This part keeps sparks and dust off the drives of a cutting machine's saddle, resting on the top edge of an upright plate, 20 mm thick, between two side sheets. With x forward from the plate's front face and y from the ram's middle, the side sheets' inner faces are at y = -150 and 410 and they run from x = -400 to 115, folded inward at both ends, 2 mm thick, with 5.5 mm holes at x = -350 and -80, 16 mm below the plate's top; a moving ram fills x from 10 forward and y from -117 to 119, a fixed cylinder, 75 mm square, rises through at x = 42, y = 0, and a fixed cable post, 100 mm wide, just behind x = -135 with its cable end, above the roof, reaching back to x = -218. The cables and hoses rise to that end aslant, and reach back to about x = -236 where they pass the roof. It carries only its own weight, and 30 are made a year.

The roof is a 2 mm DC01 sheet, laser cut, folded down along both sides and powder coated. It lies on the plate's edge and is held by the side sheets.

The two lips are 32 deep and give a face for the screws. Each holds two M5 clinch nuts, so the screws go in from outside. The lips stop at x = -40, short of the upright plate, which fills the full width there.

Two openings decide the rest. The notch for the ram starts at x = 0 and is 256 wide, which leaves 4.5 behind the cylinder, 10 behind the ram and at least 9 at the ram's sides; it is open to the front. The window for the cable post is 112 wide and runs from x = -275 to -129, so the post has 6 at each side, the cable end 57 behind it, and the slanting cables about 39 behind them. Both have rounded corners.

The part in build123d (millimetres):

```python
"""Hood roof. Lies on the saddle plate, between the sides.

x from the plate's front face, y from the ram's middle; the plate's top edge is at z = 453.
"""

from build123d import *

UP = (0, 0, 1)
DOWN = (0, 0, -1)
FAR = (0, 1, 0)
NEAR = (0, -1, 0)
ADD, CUT = Mode.ADD, Mode.SUBTRACT
HERE = [Location()]
CLINCH_HOLE = 6.4  # for an M5 self-clinching nut
SHEET, SHEET_R = 2, 2  # thickness, and radius inside the bends
FOLD = SHEET + SHEET_R


def pair(size, middle=0):
    return [middle - size, middle + size]


def grid(xs, ys, zs, way=UP):
    """Places on a grid, their z pointing along way. For a screw: the seat of its head."""
    xs, ys, zs = (v if isinstance(v, list) else [v] for v in (xs, ys, zs))
    return [Plane((x, y, z), z_dir=way).location for x in xs for y in ys for z in zs]


def nest(outer, *inner):
    """Every inner place within every outer one."""
    return [a * b for a in outer for b in nest(*inner)] if inner else list(outer)


def under(seats, grip):
    return [seat * Pos(0, 0, -grip) for seat in seats]


def behind(seats, grip=2 * SHEET):
    """Seats for the nuts of these screws, on the far side of the grip."""
    return [seat * Rot(180, 0, 0) for seat in under(seats, grip)]


PLATE_T = 20  # the upright plate
LEDGE = 32
SADDLE_Y = (-150, 410)
SADDLE_Z = (-145, 453)
HOOD_BACK = -400
HOOD_FRONT = 115
HOOD_TOP = SADDLE_Z[1] + SHEET
HOOD_GAP = 128
CHAIN_POST_X = -145
CHAIN_POST_W = 100
ROOF_SCREWS = [grid([-350, -80], y + way[1] * SHEET, HOOD_TOP - 18, way) for y, way in zip(SADDLE_Y, (NEAR, FAR))]


def block(x, y, z, mode=ADD):
    """A box between pairs of coordinates; a single size lies about 0."""
    spans = [sorted(s) if isinstance(s, (tuple, list)) else pair(s / 2) for s in (x, y, z)]
    with Locations(tuple((a + b) / 2 for a, b in spans)):
        Box(*(b - a for a, b in spans), mode=mode)


def rod(d, z0, z1, at=HERE, mode=ADD):
    with Locations(*nest(at, [Pos(0, 0, (z0 + z1) / 2)])):
        Cylinder(d / 2, abs(z1 - z0), mode=mode)


def slab(plane, outline, t, radius=0, mode=ADD):
    """An outline on a plane, t thick along its normal, its corners rounded."""
    with BuildSketch(plane, mode=Mode.PRIVATE) as sketch:
        Polygon(*outline, align=None)
        if radius:
            fillet(sketch.vertices(), radius)
    extrude(sketch.sketch, amount=t, dir=plane.z_dir, mode=mode)


def rectangle(x, y):
    (x0, x1), (y0, y1) = (s if isinstance(s, (tuple, list)) else pair(s / 2) for s in (x, y))
    return [(x0, y0), (x1, y0), (x1, y1), (x0, y1)]


def holes(seats, d, depth):
    rod(d, -depth, 0, seats, CUT)


def flange(start, end, inward, up, height, t=SHEET, r=SHEET_R):
    """A square bend whose outer corner runs from start to end, and its leaf; the sheet lies inward of it and ends r + t short."""
    plane = Plane(start, x_dir=inward, z_dir=Vector(inward).cross(Vector(up)))
    with BuildSketch(plane, mode=Mode.PRIVATE) as section:
        with Locations((r + t, r + t)):
            Circle(r + t)
            Circle(r, mode=CUT)
        Rectangle(r + t, r + t, align=Align.MIN, mode=Mode.INTERSECT)
        if height > r + t:
            Polygon(*rectangle((0, t), (r + t, height)), align=None)
    run = Vector(end) - Vector(start)
    extrude(section.sketch, amount=run.length, dir=run.normalized())


back = HOOD_BACK + FOLD
with BuildPart() as roof:
    block((back, HOOD_FRONT - FOLD), (SADDLE_Y[0] + FOLD, SADDLE_Y[1] - FOLD), (HOOD_TOP - SHEET, HOOD_TOP))
    for y, inward in zip(SADDLE_Y, (FAR, NEAR)):
        flange((back + FOLD, y, HOOD_TOP), (-2 * PLATE_T, y, HOOD_TOP), inward, DOWN, LEDGE)
    slab(Plane.XY.offset(HOOD_TOP), rectangle((0, 2 * HOOD_FRONT), 2 * HOOD_GAP), -SHEET, radius=8, mode=CUT)  # ram
    slab(Plane.XY.offset(HOOD_TOP), rectangle((CHAIN_POST_X - 130, CHAIN_POST_X + 16), CHAIN_POST_W + 12), -SHEET, radius=5, mode=CUT)
    holes(behind(ROOF_SCREWS[0] + ROOF_SCREWS[1]), CLINCH_HOLE, SHEET)

result = roof.part
```
